This compound gear is the middle step of a toy's foot drive, on a fixed 2 mm steel pin. We need 120,000 a year, two in each robot.

Heights are from the gearbox floor; its roof is at 10.0 mm, but steps down to 7.7 over this gear's rim on the side of the gear after it. The gear before it drives it with a 10-tooth pinion, from 5.6 to 7.8. It drives the 26-tooth wheel of the gear after it, from 3.3 to 5.1. Both neighbours are nylon, module 0.5, 20°. The pinion is shifted by +0.35 and the wheel by -0.35. Both centre distances are 9.05 mm, and each step must reduce by 2.6.

It passes at most 3.8 mN m and turns at about 1,000 rpm, greased once for life. It must keep its height between floor and roof by itself.

A reduction of 2.6 each way fixes a 26-tooth wheel and a 10-tooth pinion; the rest is strength, wear and position.

The pinion carries 3.8 mN m at a radius of 2.5 mm, or 1.5 N. Over the 1.8 mm it shares with the next wheel, that is about 7 MPa at the tooth root, low for acetal. Acetal also runs well against the nylon on both sides.

The pinion is shifted out by 0.35. This limits the undercut of ten teeth and leaves 1 mm between root and bore. The wheel is shifted in by as much, so the centres stay put.

A 3.7 mm hub runs on below and above the teeth. It ends 0.2 mm from floor and roof, so the gear can't wander out of mesh and needs no washers. The wheel's top, at 7.5 mm, has the same 0.2 mm under the roof's step. The 2.1 mm bore runs free on the pin.

One injection-moulded piece keeps both sets of teeth in line at a cost that a turned and hobbed gear can't reach.

CAD program (CadQuery, mm):

```python
"""Second gear. z = 0 lies 4.7 mm below the gearbox floor."""

import math
import cadquery as cq

DRAFT = 1.0
MODULE = 0.5
PINION_SHIFT = 0.35
BACKLASH = 0.06
STAGES = [(10, 25), (10, 26), (10, 26), (8, 24)]  # from the wheels back to the motor
AXLE = 2
GEAR_PLANES, GEAR_WIDTH = [5, 8, 10.4, 12.5], 1.8
CASE_WALL = 1.2
LID_TOP = 15.9


def tip_radius(teeth, shift):
    """Pinions are shifted out and have their tips shortened."""
    return MODULE * (teeth / 2 + shift + (0.75 if shift > 0 else 1))


def gear_outline(teeth, shift, h):
    """Involute teeth of 20 degrees, with one tooth on the x axis."""
    pitch, angle = MODULE * teeth / 2, math.radians(20)
    base, root, tip = pitch * math.cos(angle), pitch + MODULE * (shift - 1.25), tip_radius(teeth, shift)
    thick = (MODULE * (math.pi / 2 + 2 * shift * math.tan(angle)) - BACKLASH / 2) / 2 / pitch + math.tan(angle) - angle
    middle = 0.55 * base + 0.45 * tip

    def flank(r, k, side):
        roll = math.acos(min(base / r, 1))
        a = 2 * math.pi * k / teeth + side * (thick - math.tan(roll) + roll)
        return r * math.cos(a), r * math.sin(a)

    outline = cq.Workplane("XY", origin=(0, 0, h)).moveTo(*flank(root, 0, -1))
    for k in range(teeth):
        if k > 0:
            outline = outline.lineTo(*flank(root, k, -1))
        outline = (
            outline.lineTo(*flank(base, k, -1))
            .threePointArc(flank(middle, k, -1), flank(tip, k, -1))
            .lineTo(*flank(tip, k, 1))
            .threePointArc(flank(middle, k, 1), flank(base, k, 1))
            .lineTo(*flank(root, k, 1))
        )
    return outline.close()


def toothed(teeth, shift, h0, h1):
    return gear_outline(teeth, shift, h0).extrude(h1 - h0)


stage = 1
hub = (GEAR_PLANES[0] - 0.1, LID_TOP - CASE_WALL - 0.2)

low, middle = GEAR_PLANES[stage] - 0.1, GEAR_PLANES[stage + 1]
high = middle + GEAR_WIDTH
hub_radius = 3.7 / 2
slope = math.tan(math.radians(DRAFT))

# The hub narrows by its draft away from the teeth
hub_body = (
    cq.Workplane("XZ")
    .polyline([
        (0, hub[0]),
        (hub_radius - (low - hub[0]) * slope, hub[0]),
        (hub_radius, low),
        (hub_radius, high),
        (hub_radius - (hub[1] - high) * slope, hub[1]),
        (0, hub[1]),
    ])
    .close()
    .revolve(360, (0, 0), (0, 1))
)

result = (
    toothed(STAGES[stage][0], PINION_SHIFT, low, middle)
    .union(toothed(STAGES[stage + 1][1], -PINION_SHIFT, middle, high))
    .union(hub_body)
    .cut(cq.Workplane("XY").circle((AXLE + 0.1) / 2).extrude(20))
)
```
